- The fixed top of a stainer's fume hood. Staff look down through it at the baths.
- Datum: x from the machine's back, y from its left end, z from the roof's underside.
- End panels, 8 thick, carry it at y 1.5 to 9.5 and 1190.5 to 1198.5.
- A rib with a metal stiffener runs beneath it at x 278.5 to 286.5.
- Six hinge brackets, 8 thick, meet its underside from x 286.5 forward.
- A steel cap lies 2 below it, back to x 1.5 and forward to x 146.
- Doors turn about an axis at x 324, z -4. Their outer face is 12 from the axis and slopes down at 59° when shut. Open, they must rest on the roof, 170 to 180° round.
- Panels, rib and brackets are acrylic.
- Solvent vapour; 15 to 40 °C. 300 a year.

The roof must be clear and must join acrylic parts, so it is acrylic too and can be cemented to them. It is a plain rectangle, 303.5 x 1197 x 8 mm, laser cut from sheet. Laser cutting leaves stress in the edges, and cement or solvent vapour would then craze them, so the roof must be annealed after cutting and before it is cemented.

Its length covers the top edges of both end panels. The 8 mm thickness matches them, but it does not make the roof self-supporting. Its own weight is 28 N/m, and over 1181 mm with I = 12,900 mm⁴ and E about 3 GPa it would sag some 18 mm. The stiffened rib has to carry the front. The back may settle onto the cap 2 mm below.

The front edge is also the doors' stop. At x 305 it lies 19 mm behind the pivot axis, and its top corner is 12 mm above. A door's face then meets that corner at about 174°, past upright, so the door stays open.

The model, in OpenSCAD:

```openscad
// Roof.

$fn = 96;

T = 1.5;
LENGTH = 1200;
PANE = 8;
PANE_Y = 1.5;
ROOF_X = 305;

translate([T, PANE_Y, 0])
    cube([ROOF_X - T, LENGTH - 2 * PANE_Y, PANE]);
```
